Inside a bought steel enclosure we need a base for its electrical parts, two a year.

The enclosure is 297.6 mm square inside, but 12 mm corner posts at the door leave only 274 mm between them. Datum is the centre of its back. Four bosses, 4.8 mm high, stand at x = ±25, y = ±122; an M5 screw through each also holds the enclosure to its support.

The base carries a 35 mm rail with M4 screws at x = ±122, y = 52, loaded with ten modules of 130 g. A circuit board stands on M3 studs, 6 mm long, at x = ±60, y = −27 and −97. A tilt sensor has M4 screws at x = 67 and 91, y = 122, which reach 8 mm below its seat. All this should be fitted from the front.

The door's corner posts set the size. A plate 270 mm square passes between them with 2 mm on each side, so it can go in after the enclosure is finished.

It is laser cut from 4 mm 6061-T6. The rail, the board and the sensor screw straight into tapped holes, with no nuts to hold behind the plate. Four millimetres give the M4 screws almost six turns, enough for modules that weigh 1.3 kg together. The sensor's screws come out 4 mm behind the plate and the board's studs 2 mm, both inside the 4.8 mm that the bosses leave.

The four mounting holes are 5.5 mm, for the M5 screws. The corners have a radius of 8 mm. Two windows of 50 × 120 mm lie beside the board.

The part in build123d (millimetres):

```python
"""Chassis. x and y are the enclosure's; z = 0 is the plate's rear face, which lies on the bosses, 4.8 mm in front of the enclosure's back."""

from build123d import *

SENSOR_SCREWS = 24
SADDLE_UP = 122
BOX_SCREW_Y = 25
CHASSIS_W = 270
CHASSIS_T = 4
RAIL_UP = 52
RAIL_SCREW = 122
BOARD_AT = (0, -62)
BOARD_HOLES = (120, 70)
TILT_SENSOR_AT = (79, 122)  # on the chassis
CLEAR = {3: 3.4, 4: 4.5, 5: 5.5, 6: 6.6, 8: 9}
DOWN = (Align.CENTER, Align.CENTER, Align.MAX)


def hole(d, depth):
    Cylinder(d / 2, depth, align=DOWN, mode=Mode.SUBTRACT)


def sensor_screws(z):
    return [Pos(side * SENSOR_SCREWS / 2, 0, z) for side in (1, -1)]


def box_screws(z):
    return [Pos(side * BOX_SCREW_Y, way * SADDLE_UP, z) for way in (1, -1) for side in (1, -1)]


def board_screws(z):
    return [Pos(BOARD_AT[0] + i * BOARD_HOLES[0] / 2, BOARD_AT[1] + j * BOARD_HOLES[1] / 2, z) for i in (1, -1) for j in (1, -1)]


def rail_screws(z):
    return [Pos(side * RAIL_SCREW, RAIL_UP, z) for side in (1, -1)]


with BuildPart() as chassis:
    with BuildSketch():
        RectangleRounded(CHASSIS_W, CHASSIS_W, 8)
        with Locations(BOARD_AT), GridLocations(CHASSIS_W - 70, 0, 2, 1):
            RectangleRounded(50, 120, 8, mode=Mode.SUBTRACT)
    extrude(amount=CHASSIS_T)
    with Locations(*box_screws(CHASSIS_T)):
        hole(CLEAR[5], CHASSIS_T)
    with Locations(*board_screws(CHASSIS_T)):
        hole(3, CHASSIS_T)
    with Locations(*rail_screws(CHASSIS_T), *[Pos(*TILT_SENSOR_AT) * at for at in sensor_screws(CHASSIS_T)]):
        hole(4, CHASSIS_T)

result = chassis.part
```
